The toy's lithium pouch cell lies in a shallow tub, under the circuit board. Something must hold it to the tub's floor through tosses and falls, and something must shield its upper face from the board's underside. Use one design for both, two in each toy, 400,000 a year.

From the tub's floor, the board's underside is at 9.8 mm. The pouch is 18 mm wide, 28 mm long and 8 mm thick, with soft rounded edges. With age it swells by up to a tenth of its thickness, and it must not press on the board when it does. Operators place the pieces by hand.

The height settles the thickness. Of the 9.8 mm, the pouch takes 8 and its swelling 0.8, which leaves 1 mm for two pads: 0.5 mm each.

Self-adhesive foam grips the slightly uneven foil and cushions it. The lower pad sticks to floor and pouch. The upper one sticks to the pouch and keeps its top liner, so it never bonds to the board.

At 17 × 26 mm the pad stays 0.5 mm inside the pouch's sides and 1 mm inside its ends, so no sticky edge stands out when it is placed a little off. The corners are rounded to 1.5 mm, so they don't lift when the liner is peeled. A flat outline like this is die cut from strip.

The part in CadQuery (millimetres):

```python
"""Foam pad."""

import cadquery as cq

FOAM_W, FOAM_L, FOAM_T, FOAM_CORNER = 17, 26, 0.5, 1.5  # one pad sticks the cell to the floor and one covers it

result = (
    cq.Workplane("XY")
    .rect(FOAM_W, FOAM_L)
    .extrude(FOAM_T)
    .edges("|Z")
    .fillet(FOAM_CORNER)
)
```
